The joints of a food-picking robot are steel balls held in open sockets by springs. This part is the bearing surface, and the piece that is meant to wear.

- Ball: hardened stainless, polished, Ø12. At its pole is a Ø3 flat, 0.2 mm under the sphere.
- Seat: an aluminium bore Ø15, 7.5 mm deep. A groove Ø15.8 runs from 6.0 to 7.3 mm below the mouth. The ball's centre lies in the plane of the mouth.
- A tapped M3 hole in the bore's floor lets a screw push the part out.
- 80 N presses the ball in. Working loads across the axis are about 85 N, with rare peaks of 320 N. Swing up to 42°.
- In a crash the ball must be able to leave without breaking anything.
- No grease. Fitted by hand, without glue.
- Yearly need: 1,800.

With no grease allowed, acetal on polished steel is the natural pair, and a moulded part is cheap to replace.

The seat is exactly half a sphere. It carries loads across its axis up to the rim, yet has no undercut, so the ball can jump out. Its radius is 6.05 mm, 0.05 mm over the ball's. The ball's flat just leaves a small unloaded spot in the middle.

The outside is Ø15.02 for a light press, and 7.5 mm high. Six fingers, 0.7 mm thick, stand round the back with 0.3 mm barbs that click into the groove. From root to barb they are 2.8 mm long, so pushing in strains them by 1.5 x 0.7 x 0.31 / 2.8² = 4 %, which acetal bears for a single fitting. A 0.8 mm gap behind them gives room to bend.

The middle stays solid, 1.45 mm over the ball, and takes the push of the M3 screw. The mould parts at the barbs' crest and needs no slides.

The part in CadQuery (millimetres):

```python
"""Ball cup."""

import math

import cadquery as cq

PRESS = 0.02
BALL_D = 12
CUP_D = 15
CUP_H = 7.5
CUP_PLAY = 0.05
CUP_BEAD = 0.3
CUP_BEAD_AT = 6.3
FINGERS, FINGER_T, FINGER_ROOT, FINGER_GAP, FINGER_ROOM = 6, 0.7, 3.5, 4, 0.8  # they click the cup into its holder


def cup_blank():
    """Open toward -z, with the ball's centre at the origin; a light press in the holder."""
    r, seat = (CUP_D + PRESS) / 2, BALL_D / 2 + CUP_PLAY
    mid = seat * math.sqrt(0.5)
    return (
        cq.Workplane("XZ")
        .polyline([(seat, 0), (r, 0), (r, CUP_BEAD_AT - CUP_BEAD), (r + CUP_BEAD, CUP_BEAD_AT), (r - 0.2, CUP_H), (0, CUP_H), (0, seat)])
        .threePointArc((mid, mid), (seat, 0))
        .close()
        .revolve(360, (0, 0, 0), (0, 1, 0))
    )


finger = CUP_D / 2 - FINGER_T
dome = finger - FINGER_ROOM
room = (
    cq.Sketch()
    .polygon([(dome, FINGER_ROOT), (finger, FINGER_ROOT), (finger + 0.05, CUP_H - 0.2), (CUP_D, CUP_H - 0.2), (CUP_D, CUP_H), (dome - 2.5, CUP_H), (dome - 0.1, FINGER_ROOT + 1), (dome, FINGER_ROOT)])
    .vertices("<Y")
    .fillet(0.3)
)
gaps = (
    cq.Workplane("XY", origin=(0, 0, FINGER_ROOT))
    .polarArray(finger - FINGER_ROOM / 2 - 0.3, 0, 360, FINGERS)
    .box(CUP_D / 2, FINGER_GAP, CUP_H, centered=(False, True, False))
)
cup = (
    cup_blank()
    .cut(cq.Workplane("XZ").placeSketch(room).revolve(360, (0, 0, 0), (0, 1, 0)))
    .cut(gaps)
)

result = cup
```
